Design a post that ties the far end of a wheel pod's inner plate to the side of a robot's body.

The body's side is a 6 mm aluminium web with a reamed 12.00 mm hole, open to a tool from inside the body. Measured from the web's outer face, the pod plate begins 108 mm out. It is 6 mm thick and has a reamed 8.00 mm hole on the same axis, open to a tool from its far face.

A hard landing on the wheel bends the post with 18 N·m at the web. Stay within 15 mm of the axis, because the wheel's drive swings up below. Above the post a rail lies against the web's outer face: its underside is 10 mm from the axis, and it reaches 20 mm out. The robot runs indoors and is knocked about a lot. Two posts a year.

The post has to locate in two reamed holes and take 18 N·m where it leaves the web. I turn it from 42CrMo4 and plate it.

At the web, an 11.97 mm spigot, 5.5 mm long, sits in the 6 mm hole, so it never bottoms on the screw head. An 18 mm flange, 3 mm thick, spreads the clamping on the aluminium and clears the rail above by 1 mm. An M8 thread, 18 mm deep, takes the screw from inside.

The shank is 12 mm in diameter and 105 mm long, so its shoulder meets the plate at 108 mm. A 7.93 mm spigot, 5.8 mm long, enters the plate and stops 0.2 mm short of its face, so that an M5 screw clamps the plate and not the post.

Bending is worst just outside the flange, over the M8 thread. The modulus there is 136 mm³: 18,000 / 136 = 132 MPa, which is low for this steel.

The part in build123d (millimetres):

```python
"""Brace post, along z from the inner end of its foot; the web's outer face is at z = 5.5."""

from build123d import *

PLATE = 6
LEAD = 0.4
PLAY = 0.2  # the end spigot stops so far short of the plate's far face
PITCH = {2: 0.4, 3: 0.5, 4: 0.7, 5: 0.8, 6: 1.0, 8: 1.25}
BODY_HALF = 156
MODULE_X = 321
PIN_D = 8
PIN_PLAY = 0.07
TUBE_D = 12
PIN_THREAD, POST_THREAD = 12, 18  # depth of the M5 thread at the plate, and of the M8 thread at the web
POD_SPAN = 102  # between the plates of a pod
POD_INNER_X = MODULE_X - POD_SPAN / 2
POST_SEAT, POST_SPIGOT, POST_FLANGE = 12, PLATE - 0.5, (18, 3)
POD_POST_STEPS = [(POST_SEAT - 0.03, POST_SPIGOT), POST_FLANGE, (TUBE_D, POD_INNER_X - PLATE - BODY_HALF - POST_FLANGE[1])]
BRACE_POST_STEPS = [*POD_POST_STEPS, (PIN_D - PIN_PLAY, PLATE - PLAY)]
DOWN = (Align.CENTER, Align.CENTER, Align.MAX)


def facing(point, normal):
    """A place on a face; holes and screws run into it against the normal."""
    return Location(Plane(origin=point, z_dir=normal))


def on_top(points, z):
    return [Location((Vector(point).X, Vector(point).Y, z)) for point in points]


def holes(diameter, places, depth):
    with Locations(*places):
        Cylinder(diameter / 2, depth, align=DOWN, mode=Mode.SUBTRACT)


def tapped(size, places, depth):
    """Blind threads, drilled three pitches deeper."""
    holes(size, places, depth)
    holes(round(size - PITCH[size], 1), places, depth + 3 * PITCH[size])


def length_of(steps):
    return sum(length for _, length in steps)


def contour(steps):
    """(radius, z) along a turned piece; the ends and the corners of plain steps are chamfered."""
    points, z = [], 0
    for k, (diameter, length) in enumerate(steps):
        r = diameter / 2
        before = r - (steps[k - 1][0] / 2 if k else 0)
        after = r - (steps[k + 1][0] / 2 if k + 1 < len(steps) else 0)
        low, high = (LEAD if k in (0, len(steps) - 1) or length > 2 else 0, ) * 2
        points += [(r - low, z), (r, z + low)] if low and before > 1.4 or k == 0 else [(r, z)]
        z += length
        points += [(r, z - high), (r - high, z)] if high and after > 1.4 else [(r, z)]
    return points


def half_section(points):
    with BuildSketch(Plane.XZ) as section:
        Polygon(*points, align=None)
    return section.sketch


def blank(steps, bore=0, lead=LEAD):
    """Half the section of a turned piece, to revolve about z."""
    top, r = length_of(steps), bore / 2
    inside = [(r + lead, top), (r, top - lead), (r, lead), (r + lead, 0)] if bore and lead else [(r, top), (r, 0)]
    return half_section(contour(steps) + inside)


with BuildPart() as post:
    revolve(blank(BRACE_POST_STEPS), Axis.Z)
    tapped(8, [facing((0, 0, 0), (0, 0, -1))], POST_THREAD)
    tapped(5, on_top([(0, 0)], length_of(BRACE_POST_STEPS)), PIN_THREAD)

result = post.part
```
